- Job: passes the torque of a servo motor to the gear that turns a welding robot on its base.
- Datum: the motor's flange face; distances run along the shaft.
- Shaft: 22 mm diameter, shoulder at 6 mm, end at 45 mm, M6 thread 16 deep in the end. Its 6 mm key stands 2.5 mm proud from 8 to 43 mm.
- Mating gear: spur, module 2, 72 teeth, from 29 to 49 mm, its axis 101 mm from the shaft's.
- Room: a well of 66 mm diameter from 8 to 62 mm, open toward the gear.
- Load: 20 N m at peak, reversing; up to 3,500 rpm.
- Runs in grease. Must not creep along the shaft.
- 400 a year.

The centre distance fixes the teeth: 2 × 101 / 2 − 72 = 29. The tip diameter is 62 mm, which leaves 2 mm all round in the well.

The teeth are 22 mm wide, so they overlap the 20 mm gear by 1 mm at each end. At peak they carry 20 / 0.029 = 690 N. The piece is 42CrMo4, turned, broached, hobbed and hardened, because the load reverses at every move. The bore is ground after hardening, so that the teeth run true to the shaft.

A 38 mm hub reaches back to the shaft's shoulder. At the toothed end, a recess of 30 mm, 4 deep, takes an end washer. Its floor lies 1 mm beyond the shaft's end, so the M6 screw clamps the pinion against the shoulder and the washer does not bottom on the shaft. The keyway is 2.8 mm deep, which clears the key's top by 0.3 mm.

The model, in CadQuery:

```python
"""J1 pinion. z = 0 is its toothed end, 50 from the motor's flange face, and z runs back toward the motor."""

import math
import cadquery as cq

LEAD = 0.5  # lead-in chamfer of bores and spigots


def polar(radius, angle):
    return (radius * math.cos(math.radians(angle)), radius * math.sin(math.radians(angle)))


# An AC servo motor with brake and absolute encoder; its flange has the standard sizes of its frame.
SERVO_130_SPIGOT = 4
SERVO_130_SHAFT = 22
SERVO_130_REACH = 45
SERVO_130_KEY = 6

J1_MODULE = 2
PINION_TEETH = 29
BACKLASH = 0.05  # of the module


def tooth_flank(module, teeth, shift=0.0, backlash=BACKLASH):
    """An involute flank of 20 degrees from root to tip, as (radius, angle from the tooth's middle)."""
    pressure, pitch = math.radians(20), module * teeth / 2
    base, root, tip = pitch * math.cos(pressure), pitch - module * (1.25 - shift), pitch + module * (1 + shift)

    def involute(r):
        a = math.acos(min(base / r, 1))
        return math.tan(a) - a

    half = (math.pi / 2 + 2 * shift * math.tan(pressure) - backlash) / teeth + involute(pitch)
    return [(r, math.degrees(half - involute(r))) for r in (root + (tip - root) * k / 5 for k in range(6))]


def tooth_gaps(module, teeth, a, b, shift=0.0, backlash=BACKLASH):
    """The gaps of a spur gear from z = a to b; a tooth stands on x."""
    flank, step = tooth_flank(module, teeth, shift, backlash), 360 / teeth
    left, right = [polar(r, t) for r, t in flank], [polar(r, step - t) for r, t in flank]
    out = polar(flank[-1][0] + module, step / 2)
    gap = (
        cq.Workplane("XY", origin=(0, 0, a))
        .spline(left)
        .lineTo(*out)
        .lineTo(*right[-1])
        .spline(right[-2::-1], includeCurrent=True)
        .close()
        .extrude(b - a)
        .val()
    )
    return cq.Workplane("XY").polarArray(0, 0, 360, teeth).eachpoint(lambda loc: gap.moved(loc))


def tip_radius(module, teeth, shift=0.0):
    return module * (teeth / 2 + 1 + shift)


J1_PINION_W, J1_PINION_L = 22, 44
J1_PINION_NIP = 1
J1_PINION_RECESS = J1_PINION_L - (SERVO_130_REACH - SERVO_130_SPIGOT - 2) - J1_PINION_NIP
KEYWAY = 2.8  # depth in a hub

# toothed rim, hub, bore and recess
pinion = (
    cq.Workplane("XY")
    .circle(tip_radius(J1_MODULE, PINION_TEETH))
    .extrude(J1_PINION_W)
    .edges("%CIRCLE")
    .chamfer(LEAD)
    .faces(">Z")
    .workplane()
    .circle(19)
    .extrude(J1_PINION_L - J1_PINION_W)
    .faces(">Z")
    .workplane()
    .hole(SERVO_130_SHAFT)
    .faces(">Z")
    .edges()
    .chamfer(LEAD)
    .faces("<Z")
    .workplane()
    .hole(2 * 15, J1_PINION_RECESS)
)

keyway = cq.Workplane("XY").box(
    SERVO_130_SHAFT / 2 + KEYWAY, SERVO_130_KEY, J1_PINION_L, centered=(False, True, False)
)

result = pinion.cut(tooth_gaps(J1_MODULE, PINION_TEETH, -1, J1_PINION_W + 1)).cut(keyway)
```
